This case section of a 70 mm robot joint holds the motor's stator and the rotor's rear bearing; 1,500 are needed a year. From its front face, the stator (59 mm across, 12 mm long) ends at 17.5 mm with 2.5 mm of winding behind it; the 32 × 4 mm bearing starts at 20.5 mm, backed by a 0.8 mm wave spring; and a bearing plate, 59.04 mm across with a 59.8 mm rim 0.75 mm thick, presses in at the front. On a 64 mm circle, sixteen M3 screws at 3.7 kN each arrive from the front, starting at 11.25 degrees, with twelve M2 screws and the tips of four more midway between them. The next section sits at 23.5 mm with a 68 mm register 1 mm deep, four M2 screws on a 56 mm circle from 65 degrees and a 2 mm dowel at radius 31.25 mm, 22.5 degrees; the motor leads and their 11.8 × 5 mm plug pass back at radius 26.4 mm, 202 degrees, with the winding's two thin thermistor leads beside them.

Stator, front plate and rear bearing must share one axis or the air gap runs out, so I turn the front face, the 59 mm bore and the bearing seat in one chucking. 6061 bar carries the winding's heat outward and needs no casting tool.

The stator stops on a 1 mm step at 17.5 mm, where the bore narrows to 57 mm. Behind the winding, a 4 mm end wall takes the M2 threads. The bearing seat is 32.01 mm, so the outer ring can slide under its spring, and a lip with a 28 mm bore backs the spring.

The M3 threads are 6 mm deep: 3.7 kN over about 0.75 × π × 3 × 6 = 42 mm² is 87 MPa in shear, which 6061-T6 bears. A 65 mm groove begins behind these threads and leaves 3 mm over the stator. The lead slot, 16.5 × 8.6 mm, lets the plug through ready fitted. Fits are masked when the housing is anodised.

CAD program (CadQuery, mm):

```python
"""Motor housing. z runs rearward along the axis; the front face lies at z = 28.5, so take 28.5 off for distances from it."""

import math
import cadquery as cq


def polar(radius, angle):
    return radius * math.cos(math.radians(angle)), radius * math.sin(math.radians(angle))


def circle_of(pcd, count, start=0.0):
    return [polar(pcd / 2, start + 360 * k / count) for k in range(count)]


body_d = 70
brim_rear = 28.5
motor_rear = 52
fit = 0.04
lead_in = 0.3
edge_break = 0.15
close_fit = 0.01
pitch_of = {1.6: 0.35, 2: 0.4, 2.5: 0.45, 3: 0.5}
dowel_d = 2
mount_thread = 6  # depth of the M3 threads in the front face
fixed_pcd = 64
fixed_step = 22.5
bright_angles = [fixed_step + 90 * k for k in range(4)]
black_angles = [fixed_step * k for k in range(16) if k % 4 != 1]
bright_screws = [polar(fixed_pcd / 2, a) for a in bright_angles]
black_screws = [polar(fixed_pcd / 2, a) for a in black_angles]
fixed_holes = circle_of(fixed_pcd, 16, fixed_step / 2)
stator_d = 59
stack_rear = 46
rear_bearing = (25, 32)
bearing_w = 4
rear_seat = rear_bearing[1] + close_fit
wall_front = 49
wave_room = 0.8
rear_bearing_rear = wall_front + bearing_w
groove_d, groove_front, groove_rear = 65, 40.5, 49.5
tip_room_d, tip_room_depth = 2.5, 1.5  # for the tips of the four M2 screws that end here
spigot_d, spigot_h = 68, 1  # each housing stands on the one before
motor_top = motor_rear + spigot_h
plate_recess_d = 60
plate_stop = 29.3
hub_d, hub_bore, hub_end = 36, 28, 54.8  # round the rear rotor bearing
case_pcd = 62.5
foot_pcd = 56
foot_screws, ring_thread = circle_of(foot_pcd, 4, 65), 8
case_dowel = polar(case_pcd / 2, 22.5)
foot_dowel_depth = 2.3
motor_lead_angle = 202
lead_r = 26.4
lead_slot = (16.5, 8.6)
way_corner = 1.6
motor_housing_section = [
    (body_d, brim_rear, 0.4), (body_d, groove_front, lead_in), (groove_d, groove_front), (groove_d, groove_rear),
    (body_d, groove_rear, lead_in), (body_d, motor_rear, lead_in), (spigot_d - fit, motor_rear), (spigot_d - fit, motor_top, lead_in),
    (hub_d, motor_top), (hub_d, hub_end, lead_in), (hub_bore, hub_end), (hub_bore, rear_bearing_rear + wave_room),
    (rear_seat, rear_bearing_rear + wave_room), (rear_seat, wall_front, lead_in), (stator_d - 2, wall_front),
    (stator_d - 2, stack_rear), (stator_d, stack_rear), (stator_d, plate_stop, 0.1), (plate_recess_d, plate_stop), (plate_recess_d, brim_rear, edge_break)]


def corners(rows):
    """The (radius, z) points of a turned section, with its chamfers cut."""
    plain, points = [cq.Vector(row[0] / 2, row[1], 0) for row in rows], []
    for k, row in enumerate(rows):
        if len(row) == 2:
            points.append(plain[k])
        else:
            points += [plain[k] + (other - plain[k]).normalized() * row[2] for other in (plain[k - 1], plain[(k + 1) % len(rows)])]
    return [(p.x, p.y) for p in points]


def turned(rows):
    return cq.Workplane("XZ").polyline(corners(rows)).close().revolve(360, (0, 0, 0), (0, 1, 0))


def drill(points, d, start, end):
    return cq.Workplane("XY", origin=(0, 0, start)).pushPoints(points).circle(d / 2).extrude(end - start)


def core_depth(d, depth):
    return depth + 3 * pitch_of[d]


def tap_blind(points, d, start, depth):
    thread = drill(points, d, start, start + depth)
    return thread.union(drill(points, d - pitch_of[d], start, start + core_depth(d, depth)))


def lead_way(start, end):
    """The motor's leads pass it with their plug on."""
    return (
        cq.Workplane("XY")
        .box(*lead_slot, end - start, centered=(True, True, False))
        .edges("|Z").fillet(way_corner)
        .rotate((0, 0, 0), (0, 0, 1), motor_lead_angle + 90)
        .translate((*polar(lead_r, motor_lead_angle), start))
    )


result = (
    turned(motor_housing_section)
    .cut(tap_blind(fixed_holes, 3, brim_rear, mount_thread))
    .cut(tap_blind(black_screws, 2, brim_rear, ring_thread))
    .cut(drill(bright_screws, tip_room_d, brim_rear, brim_rear + tip_room_depth))
    .cut(drill(foot_screws, 2, wall_front, motor_top))
    .cut(drill([case_dowel], dowel_d, motor_top - foot_dowel_depth, motor_top))
    .cut(drill([case_dowel], dowel_d - 0.2, motor_top - foot_dowel_depth - 0.6, motor_top))
    .cut(lead_way(wall_front, motor_top))
)
```
